- The plus pole on a training module's panel: students push 2 mm plugs into it many times a day.
- Datum: the panel's top face. The panel is ABS, 2.5 mm thick, with a 6.2 mm hole.
- A circuit board hangs below on this part and its neighbours. Its upper face is 13 mm down, it is 1.6 mm thick, and it has a 3.1 mm hole with a bare pad around it. The contact must go straight to that pad, without a wire.
- Pieces of this shape stand as close as 11.7 mm apart on the panel, centre to centre.
- 24 V DC, fused at 0.5 A. It must be told from the other poles at a glance.
- 30 a year in this colour, and 570 of the same shape in others.

One turned brass piece can be contact, panel fixing and board support at once. The ABS panel insulates it.

A 10 mm flange, 2.5 mm high, rests on the panel and leaves over 1 mm to the nearest neighbour. Its red finish marks the pole. Below it an M6 x 0.75 neck, 8 mm long, takes a thin nut under the panel. The fine thread leaves more metal round the plug's bore.

A 5 mm post runs on down to 13 mm, and its shoulder is the face on which the board's pad bears. An M2.5 stud, 5 mm long, passes the 1.6 mm board and a 2 mm nut with a little to spare. In the 3.1 mm hole it has 0.6 mm of play, which takes up the scatter between many sockets on one board.

The plug enters a 2 mm bore, 11 mm deep, through a wider mouth. Bar turning suits 600 alike a year.

CAD program (CadQuery, mm):

```python
"""Socket red. A nut on its neck clamps it to the panel; one on its stud clamps the board's pad to its post."""

import cadquery as cq

SOCKET_D, SOCKET_H = 10, 2.5  # for 2 mm plugs
SOCKET_M = 6
SOCKET_NECK = 8
SOCKET_POST, SOCKET_STUD, SOCKET_STUD_L = 5, 2.5, 5
BOARD_DROP = 13

socket = (
    cq.Workplane("XY")
    .circle(SOCKET_D / 2)
    .extrude(SOCKET_H)
    .faces(">Z")
    .edges()
    .fillet(0.8)
    .faces("<Z")
    .workplane()
    .circle(SOCKET_M / 2)
    .extrude(SOCKET_NECK)
    .faces("<Z")
    .workplane()
    .circle(SOCKET_POST / 2)
    .extrude(BOARD_DROP - SOCKET_NECK)
    .faces("<Z")
    .workplane()
    .circle(SOCKET_STUD / 2)
    .extrude(SOCKET_STUD_L)
    .faces("<Z")
    .edges()
    .chamfer(0.5)
    .faces(">Z")
    .workplane()
    .cboreHole(2, 5, 1, depth=11)
)

result = socket
```
